Two split rings hold a lift drive to a column's sleeve. All four halves are to be one part.

The sleeve has two grooves, 129 mm in diameter and 21 mm high; beside them it measures 133 mm. One half of each ring carries a steel lug for good, 12 mm thick and 22 mm high on the lower ring, 42 mm on the upper, whose bolts lie 92 mm from the axis. Through the lugs come 7.7 kN downward, at worst all on one ring, and 1 kN outward.

Under the lower ring lies a flange with eight 6.6 mm holes on a 142 mm circle, the first 22.5° from the middle of the half that carries the lug. The lug itself stands beside that middle, its own middle 10 mm to one side. The flange's M6 screws reach 11 mm into the ring and are tightened to 8.5 kN each.

The rings stand outdoors on a fire tanker and must come off for service. 600 halves a year.

Since the lug is welded on and the shape is flat, I laser-cut the half from 20 mm mild steel. That leaves 1 mm of room in the groove's height. The bore is 129 mm and the outside 153 mm, so the ring reaches 2 mm under the sleeve's full diameter and holds by shape.

Each half stops 1 mm short of the middle. The 2 mm gap lets two M6 screws draw the ring tight. They lie 82 mm from the axis, in ears that stand clear of the ring. The outward pull adds only 0.5 kN to each.

A flat pad, 34 mm wide at 77.5 mm from the axis, gives the lug a straight seam. Four M6 threads, 13 mm deep, enter from below and end inside the plate. They leave 2.5 mm of steel to the outside. In the upper ring they stay empty, which is the price of having one part. Ears and underside are drilled in a jig, and tumbling breaks the edges.

CAD program (FreeCAD, mm):

```python
"""Clamp half. The holes in its underside take the flange's screws; in the upper ring they stay empty."""

import math
import FreeCAD as App
import Part
from FreeCAD import Vector

PITCH = {3: 0.5, 4: 0.7, 5: 0.8, 6: 1, 8: 1.25, 10: 1.5, 12: 1.75, 16: 2}
CLEARANCE = {3: 3.4, 4: 4.5, 5: 5.5, 6: 6.6, 8: 9, 10: 11, 12: 13.5}
SKIRT_SCREWS = 8
SKIRT_PCD = 142
CLAMP_BORE, CLAMP_D, CLAMP_H, CLAMP_GAP, CLAMP_PAD = 129, 153, 20, 1, 77.5
EAR_L = 19
EAR_R = 89
EAR_SCREW_R = 82
X = Vector(1, 0, 0)
Z = Vector(0, 0, 1)


def polar(r, angle, z=0):
    return Vector(r * math.cos(math.radians(angle)), r * math.sin(math.radians(angle)), z)


def ring_of(pcd, count, z=0, start=0):
    """Points on a bolt circle."""
    return [polar(pcd / 2, start + 360 * k / count, z) for k in range(count)]


def through(points, along, d, depth):
    return [Part.makeCylinder(d / 2, depth, p, along) for p in points]


def tapped(points, along, d, depth):
    core, deep = d - PITCH[d], pilot_depth(d, depth)
    holes = []
    for p in points:
        thread = Part.makeCylinder(d / 2, depth, p, along)
        pilot = Part.makeCylinder(core / 2, deep - depth, p + along * depth, along)
        tip = Part.makeCone(core / 2, 0, 0.3 * core, p + along * deep, along)
        holes.append(thread.fuse([pilot, tip]))
    return holes


def pilot_depth(d, depth):
    """A blind thread is drilled three pitches deeper."""
    return depth + 3 * PITCH[d]


def half_disc(d):
    """The half of a disc on the +x side."""
    disc = Part.makeCylinder(d / 2, CLAMP_H, Vector(0, 0, 0), Z, 180)
    return disc.rotated(Vector(0, 0, 0), Z, -90)


CLAMP_HOLES = tapped([p for p in ring_of(SKIRT_PCD, SKIRT_SCREWS, 0, 180 / SKIRT_SCREWS) if p.x > 0], Z, 6, 13)
EAR_HOLES = through([Vector(EAR_L, s * EAR_SCREW_R, CLAMP_H / 2) for s in (-1, 1)], Vector(-1, 0, 0), CLEARANCE[6], EAR_L)

ears = Part.makeBox(EAR_L, 2 * EAR_R, CLAMP_H, Vector(0, -EAR_R, 0))
pad = Part.makeBox(CLAMP_PAD, 34, CLAMP_H, Vector(0, -17, 0))
part = half_disc(CLAMP_D).fuse([ears, pad]).removeSplitter()
part = part.cut(half_disc(CLAMP_BORE))

# Leave the gap between the two halves
part = part.cut(Part.makeBox(CLAMP_GAP + 10, 2 * EAR_R + 20, CLAMP_H + 20, Vector(-10, -EAR_R - 10, -10)))

for hole in EAR_HOLES + CLAMP_HOLES:
    part = part.cut(hole)

result = part.removeSplitter()
Part.show(result)
```
